- Holds down the feet of two neighbouring gripper jaws, which slide at +60 and −60° to this part's middle line.
- Datum: gripper axis, x along the middle line, z from the top of the aluminium head, 88 across, in three flat-sided lobes 45 wide, one under each jaw.
- Jaws: necks 16 wide; feet 24.96 wide, their tops 0.04 below z = 0, with a 0.8 radius where neck meets foot. Fingers pass at z = 12.
- M4 threads in the head at (27.7, ±10.0) and (33.7, ±20.4), for screws with heads 7 x 2.8.
- A 3 mm dowel stands 3 high at (20, 0).
- An M5 screw with an 8.5 head must go down past the part at (27, 0).
- Lift along one edge: up to 0.8 kN near the inner end, or 0.9 kN further out.
- Sliding contact for three million cycles, in coolant mist.
- Make 1,500 a year.

One piece spans from jaw to jaw, so a single dowel and four screws place two sliding edges. It is milled from 16MnCr5 flat bar, case-hardened against wear, ground on both faces and blackened.

The edges leave 17.5 mm between neighbouring pieces, 0.75 mm clear of each side of the neck. Each covers about 3 mm of the jaw's foot, after a 0.6 mm chamfer that clears the radius at the neck.

At 5.5 mm thick it stays well below the fingers. Counterbores 3.3 mm deep sink the screw heads and leave 2.2 mm under them. They break out at the side because the screws stand close to the head's flanks.

The inner two are 8.5 mm across, which clears the 7 mm heads and leaves 1.3 mm of steel beside the round groove. At 10 mm only 0.5 mm would stand there, which would harden right through and could chip beside the slides. The outer two are 10 mm, which cuts the corner at the rim clean away; 8.5 mm would leave a sliver 0.4 mm thick there.

Only 0.9 mm stands between the groove and the dowel hole, and it too would harden right through. So both are coated with stop-off paint before case-hardening, which keeps carbon out of them, and the paint is cleaned off before blackening. Neither needs a hard skin, as nothing slides on them in use.

A round groove 9 mm across lets the M5 head pass. The dowel hole is 3.15 mm and the screw holes 4.5 mm, so the part drops on without forcing.

The model, in FreeCAD:

```python
"""Gib."""

import math
import FreeCAD as App
import Part
from FreeCAD import Vector

HEAD_D = 88
LOBE_W = 45
EDGE = 0.3
VALLEY_D = 9  # room for an ISO 4762 M5 head
BOLT_R = 27  # the M5 screws go down through the valleys at this radius
ROOT_R = 0.5  # inside corners that are hardened
GIB_H = 5.5
GIB_GAP = 17.5
GIB_EDGE = 0.6  # clears the root of the jaw's wing
GIB_SCREW_X = (22.5, 34.5)
GIB_SCREW_Y = 19
GIB_SEAT = (10, 3.3)  # counterbores, open to the side
GIB_INNER_SEAT_D = 8.5  # the inner two are smaller, to leave 1.3 mm beside the groove
GIB_DOWEL_R = 20
DOWEL_SLIP_D = 3.15  # stop-off paint keeps carbon out of this hole and the groove, 0.9 mm apart
CLEAR = {3: 3.4, 4: 4.5, 5: 5.5, 6: 6.6}


def polar(r, angle, z=0):
    return Vector(r * math.cos(math.radians(angle)), r * math.sin(math.radians(angle)), z)


def rounded_seat(d, depth):
    """A flat-bottomed recess down from z = 0, with a radius at its root."""
    seat = Part.makeCylinder(d / 2, depth, Vector(0, 0, -depth))
    root = [e for e in seat.Edges if e.CenterOfMass.z < -depth + 0.01]
    return seat.makeFillet(ROOT_R, root)


def mouth(d, lead=EDGE):
    """The chamfer of a hole that runs down from z = 0."""
    return Part.makeCone(d / 2, d / 2 + lead, lead, Vector(0, 0, -lead))


def from_below(r, angle, z):
    return App.Placement(polar(r, angle, z), App.Rotation(Vector(1, 0, 0), 180))


def gib_screws():
    """The four screws of a gib whose valley lies along +x."""
    return [
        App.Rotation(Vector(0, 0, 1), 60 * side).multVec(Vector(x, -side * GIB_SCREW_Y, 0))
        for side in (1, -1)
        for x in GIB_SCREW_X
    ]


def gib_outline():
    """The head's outline between two jaws, with the valley along +x."""
    r = HEAD_D / 2
    corner = Vector(GIB_GAP / 2 / math.sin(math.radians(60)), 0, 0)
    valley = Vector(LOBE_W / 2 / math.sin(math.radians(60)), 0, 0)
    # where the jaw's side and the lobe's flat meet the round of the head
    jaw = 60 - math.degrees(math.asin(GIB_GAP / 2 / r))
    flat = 60 - math.degrees(math.asin(LOBE_W / 2 / r))
    middle = (jaw + flat) / 2
    edges = [
        Part.LineSegment(corner, polar(r, -jaw)),
        Part.Arc(polar(r, -jaw), polar(r, -middle), polar(r, -flat)),
        Part.LineSegment(polar(r, -flat), valley),
        Part.LineSegment(valley, polar(r, flat)),
        Part.Arc(polar(r, flat), polar(r, middle), polar(r, jaw)),
        Part.LineSegment(polar(r, jaw), corner),
    ]
    return Part.Face(Part.Wire([e.toShape() for e in edges]))


gib = gib_outline().extrude(Vector(0, 0, GIB_H))
# the two long edges at the bottom, beside the jaws
jaw_edges = [e for e in gib.Edges if e.CenterOfMass.z < 0.01 and e.Length > 30]
gib = gib.makeChamfer(GIB_EDGE, jaw_edges)

# the groove in the valley
gib = gib.cut(Part.makeCylinder(VALLEY_D / 2, GIB_H, Vector(BOLT_R, 0, 0)))

for p, seat_d in zip(gib_screws(), 2 * (GIB_INNER_SEAT_D, GIB_SEAT[0])):
    gib = gib.cut(Part.makeCylinder(CLEAR[4] / 2, GIB_H, p))
    gib = gib.cut(rounded_seat(seat_d, GIB_SEAT[1]).translated(p + Vector(0, 0, GIB_H)))

gib = gib.cut(Part.makeCylinder(DOWEL_SLIP_D / 2, GIB_H, polar(GIB_DOWEL_R, 0)))
gib = gib.cut(mouth(DOWEL_SLIP_D).transformed(from_below(GIB_DOWEL_R, 0, 0).toMatrix()))

result = gib
Part.show(result)
```
